- Clockwise propeller, seen from above, for a 182 g toy quadcopter. 200,000 a year.
- Lift: 0.45 N in hover on no more than 6 mN m; 0.69 N at 6,500 rpm.
- Datum: rotor axis; z 0 on the fixed gear cap's top. The cap ends within 17.6 of the axis; beyond it the arm lies at z -3.5 or lower.
- Drive: the gear's post, 4.6 round with two flats 3.7 apart, ends at z 4.7. It has a pilot hole for one 1.7 x 6 screw.
- Spinner: 14.2 across, rests at z 5.4. Inside, a bead 11.8 across from 0.2 to 0.45 above its foot widens to a 12.2 bore. It snaps on and must pull off by fingernail.
- Next rotor's axis: 171 away.
- When the drone is folded, the blades pass under an arm at z 7.0.
- Blades hit walls and furniture; a user changes them with a small screwdriver.

Large and slow costs the least power, so I take two blades of 70.5 mm radius. That leaves 30 mm to the next disc. The chord is widest, 19 mm, at radius 24 and narrows to about 11 at the tip. Pitch falls from 18° to 12°. I estimate hover at 5,200 rpm and 5.6 mN m, to be tested. The blades' leading edges stay below z 6.4, under the folded arm.

PP bends in a collision where a stiffer plastic would snap. Moulding gives blades and hub in one piece.

The hub's socket fits the gear's flats, and one screw clamps its 1 mm web onto the post. The hub is cored from both ends to avoid thick sections. On top, two opposite barbs hold the spinner, and the seat between them is cut back so that the spinner can go oval. Grooves below the barbs free them in the tool and admit a fingernail.

The anticlockwise propeller has the same hub and fits the same posts, and without a mark a user would easily mix the two up. A wrong one pushes down and tips the drone over at take-off. So this one has a C, for clockwise, on the upper face of each blade, 4 mm high and raised 0.2 mm, in mid-chord at radius 20. A letter on one blade only would put it out of balance. I ask the anticlockwise propeller's designer for an A of the same size in the same places. The four arms are alike, so the instructions must show where each letter goes: C at front right and rear left, A at front left and rear right.

CAD program (build123d, mm):

```python
"""Propeller CW. The program's z 0 lies 14.5 below the brief's, which is the gear cap's top."""

import math
from functools import cache
from build123d import *

WALL, THIN = 1.1, 1.0  # hub's walls at the spinner's seat and the grooves; its web and the socket's wall
DRAFT = 0.012  # 0.7 degrees
BIG_CLEAR = 1.9
MOUNT_Z = 10
GEAR_HUB = 4.8
GEAR_FLATS = 3.7
PROP_R, HUB_D, HUB_Z, HUB_WEB, SPINNER_Z = 70.5, 13.4, 15.1, 19.2, 19.9
SPINNER_SEAT, SPINNER_SEAT_H, SPINNER_BEAD, SPINNER_RELIEF = 12.2, 1.7, 0.2, 0.25
BLADE_EDGE, BLADE_CAMBER, TIP_ROUND = 0.7, 0.035, (4.5, 1.5)
LETTER_AT, LETTER, LETTER_STROKE, LETTER_RISE = 20, 4, 0.7, 0.2  # radius on the blade, height, stroke and relief
BLADE = [(3, 5.0, -5.0, 18.8, 18, 1.6), (10, 6.6, -6.6, 19.6, 17, 1.5), (17, 8.5, -9.0, 20.3, 16, 1.4), (24, 9.2, -10, 20.4, 16.5, 1.3),
         (31, 8.8, -9.7, 20.3, 16.5, 1.25), (41, 8.0, -8.7, 20.1, 16, 1.15), (51, 7.3, -7.7, 20, 14.5, 1.05), (61, 6.5, -6.7, 20, 13.5, 1.0), (72, 5.7, -5.6, 20, 12, 0.95)]


def inset(corners, by):
    """An anticlockwise outline (x, y, radius) moved inward, by one amount or by one for each edge."""
    count = len(corners)
    by = by if isinstance(by, list) else [by] * count
    moved = []
    for i, corner in enumerate(corners):
        before, here, after = (Vector(*corners[(i + k) % count][:2]) for k in (-1, 0, 1))
        a, b = (here - before).normalized(), (after - here).normalized()
        turn = a.cross(b).Z
        point = here + (b * by[i - 1] - a * by[i]) / turn
        radius = [max(corner[2] - math.copysign(1, turn) * min(by[i - 1], by[i]), 0.3)] if len(corner) > 2 else []
        moved.append((point.X, point.Y, *radius))
    return moved


def outline(corners):
    """The face within corners (x, y) or (x, y, radius)."""
    runs = []
    for i, corner in enumerate(corners):
        before, here, after = (Vector(*corners[(i + k) % len(corners)][:2]) for k in (-1, 0, 1))
        a, b = (here - before).normalized(), (after - here).normalized()
        reach = corner[2] * math.tan(math.radians(a.get_angle(b)) / 2) if len(corner) > 2 else 0
        runs.append((here - a * reach, a, here + b * reach))
    edges = []
    for (start, way, end), (following, _, _) in zip(runs, runs[1:] + runs[:1]):
        if (end - start).length > 1e-6:
            edges.append(Edge.make_tangent_arc(start, way, end))
        if (following - end).length > 1e-6:
            edges.append(Edge.make_line(end, following))
    return Face(Wire(edges))


def oblong(x, y, width, length, radius=None):
    return [(x + i * width / 2, y + j * length / 2, *([radius] if radius else [])) for i, j in ((-1, -1), (1, -1), (1, 1), (-1, 1))]


def lofted(*levels):
    """A solid with straight flanks through (height, corners or face) levels."""
    faces = [(s if isinstance(s, Face) else outline(s)).moved(Pos(0, 0, z)) for z, s in levels]
    return Solid.make_loft([f.outer_wire() for f in faces], ruled=True)


def stack(shape, *levels):
    """One outline at several (height, inset) levels."""
    return lofted(*((z, shape(by) if callable(shape) else inset(shape, by)) for z, by in levels))


def drafted(corners, root, tip):
    """A pad, rib or pocket that narrows from the height of its root to that of its tip."""
    return stack(corners, (root, 0), (tip, DRAFT * abs(tip - root)))


def pin(at, diameter, tip, root, draft=DRAFT):
    """A round boss or cored hole with that diameter at its tip, which widens toward its root."""
    plane, length = Plane((*at, tip), z_dir=(0, 0, root - tip)), abs(root - tip)
    return Solid.make_cone(diameter / 2, diameter / 2 + draft * length, length, plane) if draft else Solid.make_cylinder(diameter / 2, length, plane)


def bore(at, diameter, z0, z1):
    return pin(at, diameter, z0, z1, 0)


def mouth(at, diameter, z, way, size=0.25):
    """The lead-in of a hole that opens at z, upward (way 1) or downward (-1)."""
    return pin(at, diameter - size, z - 1.5 * size * way, z, 1)


def turned(*profile):
    """A solid of revolution about z from (radius, height) points."""
    return Solid.revolve(Face(Wire.make_polygon([(r, 0, z) for r, z in profile])), 360, Axis.Z)


def hub_drive(by=0.0):
    """The two flats that turn the propeller."""
    with BuildSketch() as drive:
        Circle(GEAR_HUB / 2 - 0.1 - by)
        Rectangle(2 * GEAR_HUB, GEAR_FLATS - 2 * by, mode=Mode.INTERSECT)
    return drive.face()


BEAD = [(SPINNER_SEAT / 2 - SPINNER_BEAD, 0), (SPINNER_SEAT / 2 - SPINNER_BEAD, 0.45), (SPINNER_SEAT / 2, 0.75)]  # radius and height of the spinner's snap


def blade_line(row, share, rise=0.0):
    """A point of a blade's section, from the trailing (0) to the leading edge (1)."""
    r, lead, trail, z, pitch, _ = row
    chord = lead - trail
    return r, trail + share * chord, z - (1 - share) * chord * math.tan(math.radians(pitch)) + 4 * share * (1 - share) * BLADE_CAMBER * chord + rise


def blade_section(row):
    skins = [[blade_line(row, share, side * thick / 2) for share, thick in ((0, BLADE_EDGE), (0.55, row[5]), (1, BLADE_EDGE + 0.1))] for side in (1, -1)]
    return Wire([*(Edge.make_three_point_arc(*skin) for skin in skins), *(Edge.make_line(skins[0][k], skins[1][k]) for k in (0, 2))])


def barb_grooves():
    return stack(oblong(0, 0, 4.6, HUB_D + 3), (HUB_Z, 0), (SPINNER_Z + SPINNER_SEAT_H, 0.35))


@cache
def make_propeller_ccw():
    (_, lead, trail), seat = BLADE[-1][:3], BEAD[0][0]
    relieved = seat - SPINNER_RELIEF
    plan = [(0, -15), (PROP_R - 12, -15), (PROP_R + 0.2, trail + 0.2, 2 * TIP_ROUND[1]), (PROP_R, lead - 2.4, TIP_ROUND[0]), (PROP_R - 12, 17), (0, 17)]
    blade = Solid.make_loft([blade_section(row) for row in BLADE]) & stack(plan, (MOUNT_Z, 0), (SPINNER_Z + 5, 0))
    with BuildPart() as propeller:
        add([blade, blade.rotate(Axis.Z, 180)])
        add(pin((0, 0), HUB_D - 0.1, SPINNER_Z, HUB_Z))
        # the spinner's seat, relieved between its two barbs so that the spinner can go oval; the grooves free the barbs in the mould and take a fingernail
        add(barb_grooves() - pin((0, 0), 2 * seat - 0.12, HUB_Z, SPINNER_Z, 0.0125), mode=Mode.SUBTRACT)
        add(turned((0, 0), (relieved, 0), (relieved - 0.03, SPINNER_SEAT_H), (0, SPINNER_SEAT_H)).moved(Pos(0, 0, SPINNER_Z)))
        add(turned((0, 0), *BEAD, (SPINNER_SEAT / 2, 1), (seat - 0.1, SPINNER_SEAT_H - 0.2), (0, SPINNER_SEAT_H - 0.2)).moved(Pos(0, 0, SPINNER_Z)) & barb_grooves())
        # the hub is cored from both ends
        add([pin((0, 0), HUB_D - 2.6, HUB_WEB, HUB_Z) & drafted(oblong(0, 0, HUB_D, 2 * (seat - WALL)), HUB_Z, HUB_WEB), pin((0, 0), 2 * (relieved - WALL), HUB_WEB + THIN, SPINNER_Z + SPINNER_SEAT_H)], mode=Mode.SUBTRACT)
        add(pin((0, 0), GEAR_HUB + 2 * THIN, HUB_Z, HUB_WEB))
        add([stack(hub_drive, (HUB_Z, -0.05), (HUB_WEB, 0)), bore((0, 0), BIG_CLEAR, HUB_WEB, HUB_WEB + THIN), mouth((0, 0), BIG_CLEAR, HUB_WEB, -1)], mode=Mode.SUBTRACT)
    return propeller.part


plain = make_propeller_ccw().mirror(Plane.XZ)

with BuildPart() as letter:  # C for clockwise, cut from a raised copy of the blade so that it follows the upper face
    with BuildSketch(Plane.XY.offset(HUB_Z)):
        with Locations((LETTER_AT, 0)):
            Circle(LETTER / 2)
            Circle(LETTER / 2 - LETTER_STROKE, mode=Mode.SUBTRACT)
        with Locations((LETTER_AT + LETTER / 2, 0)):
            Rectangle(LETTER, LETTER / 2, mode=Mode.SUBTRACT)
    extrude(amount=SPINNER_Z + SPINNER_SEAT_H - HUB_Z)
    add(plain.moved(Pos(0, 0, LETTER_RISE)), mode=Mode.INTERSECT)

with BuildPart() as propeller:
    add(plain)
    add([letter.part, letter.part.rotate(Axis.Z, 180)])  # on both blades, for balance

result = propeller.part
```
